- Function: guides a rover's battery into its frame, holds it over bumps and lines it up with its socket. A single tray is needed.
- Datum: the frame's floor under the middle of the pack's front end; y to the rear, z up.
- Pack: 46 wide, 140 long, 30 high, its edges rounded to 2 mm, 460 g, pushed in from the rear by hand. Its connector is in the front end, 13 mm above its underside. A door on the frame, with a foam pad, keeps it from sliding back out.
- Mating socket: body 16 x 8.5 mm, reaching 13.5 mm behind its flange, of which 6.5 must enter the pack. Two screws, 25 mm apart.
- The frame has M3 threads at x ±15, y 11 and 59.
- Other screw heads, 5.7 mm across and 1.65 high, stand on the floor at x ±15, y 81 and 97.
- Room: 86 mm wide, but 53 between pillars at y 59 and 119, and 35 mm high; the floor ends at y 122.
- Dust gets in, and the pack is changed in the field.

The pack is pushed in blind, so the tray is a slide that finds the socket by itself. Its channel is 46.6 mm wide, 0.6 more than the pack. The last 10 mm flare out by 1.3 mm a side and 2.2 mm up and down, to catch the pack's end.

There is no room for a strap under a 35 mm ceiling. Two lips hold the pack down instead, reaching 1.4 mm over its upper edges, and the whole is 34.5 mm high. The lips slope at 45 degrees, so the tray prints in PETG on its floor without support.

The socket's body is 13.5 mm long and must enter the pack by 6.5, which sets the end wall at 7 mm. A slot, open at the top, takes the body.

The 3 mm floor has four countersunk holes for its own screws and four 7 mm holes round the heads already there. It ends with the frame's floor, and the pack stands out 18 mm beyond it.

The model, in CadQuery:

```python
"""Battery tray. A slide for the pack, with a flared mouth, and the socket in its end wall. The origin is under the pack's front end."""

import cadquery as cq

SIDES = (-1, 1)
CLEAR = {2: 2.4, 2.5: 2.9, 3: 3.4, 4: 4.5}
PILOT = 2.3  # for 2.9 tapping screws
AXLE_PITCH = 150
AXLES = (-AXLE_PITCH, 0, AXLE_PITCH)
YOKE_SCREWS = [(x, y) for x in (-15, 15) for y in (-8, 8)]
DECK_L = 380
CHANNEL_CORNER = 7
BATTERY = (46, 140, 30)
BATTERY_Y, BATTERY_FLOOR, BATTERY_WALL, BATTERY_END, BATTERY_PLAY = 61, 3, 2.5, 7, 0.6  # the pack stands 18 out of the tray, 11 of them clear of the frame, to be gripped
SLIDE_H, SLIDE_LIP, SLIDE_LAND, SLIDE_MOUTH, SLIDE_FLARE = 34.5, 2.5, 0.8, 10, (1.3, 2.2)  # the flare is sideways, and up and down
SLIDE_SCREWS = [(s * 15, y) for s in SIDES for y in (72, 120)]
SOCKET, SOCKET_SCREWS, SOCKET_Z = (16, 8.5), 25, 16  # XT60E panel socket
ON_FLOOR = (True, False, False)


def both_sides(points):
    """Points and their mirror images in the second axis, as one ring."""
    return [*points, *[(-u, v) for u, v in reversed(points)]]


def slide_section(y, flare=(0, 0)):
    """The room for the pack, across the tray: a floor, two walls, and two 45 degree lips over the pack's upper edges."""
    half, (wider, higher) = (BATTERY[0] + BATTERY_PLAY) / 2 + flare[0], flare
    points = [(half, BATTERY_FLOOR - higher), (half, SLIDE_H - SLIDE_LIP + higher), (half - SLIDE_LIP + SLIDE_LAND, SLIDE_H - SLIDE_LAND + higher), (half - SLIDE_LIP + SLIDE_LAND, SLIDE_H + 1 + higher)]
    return cq.Workplane("XZ", origin=(0, y, 0)).polyline(both_sides(points)).close().val()


width, length = BATTERY[0] + BATTERY_PLAY + 2 * BATTERY_WALL, DECK_L / 2 - CHANNEL_CORNER - BATTERY_Y
slide = cq.Solid.makeLoft([slide_section(0), slide_section(length - SLIDE_MOUTH), slide_section(length, SLIDE_FLARE)], True)
end_wall = cq.Workplane("XY", origin=(0, -BATTERY_END, 0)).box(width, BATTERY_END, 26, centered=ON_FLOOR)
socket = cq.Workplane("XY", origin=(0, -BATTERY_END, SOCKET_Z - SOCKET[1] / 2 - 0.2)).box(SOCKET[0] + 0.4, BATTERY_END, 20, centered=ON_FLOOR)

tray = (
    cq.Workplane("XY")
    .box(width, length, SLIDE_H, centered=ON_FLOOR)
    .union(end_wall)
    .cut(cq.Workplane(obj=slide))
    .cut(socket)
)
tray = (
    tray.copyWorkplane(cq.Workplane("XZ", origin=(0, -BATTERY_END, 0)))
    .pushPoints([(s * SOCKET_SCREWS / 2, SOCKET_Z) for s in SIDES])
    .hole(PILOT, BATTERY_END)
)
floor = cq.Workplane("XY", origin=(0, 0, BATTERY_FLOOR))
tray = (
    tray.copyWorkplane(floor)
    .pushPoints([(x, AXLES[2] + y - BATTERY_Y) for x, y in YOKE_SCREWS])
    .hole(7)  # round the screw heads that stand on the frame's floor
)
tray = (
    tray.copyWorkplane(floor)
    .pushPoints([(x, y - BATTERY_Y) for x, y in SLIDE_SCREWS])
    .cskHole(CLEAR[3], CLEAR[3] + 2 * 1.7, 90)
)

result = tray
```
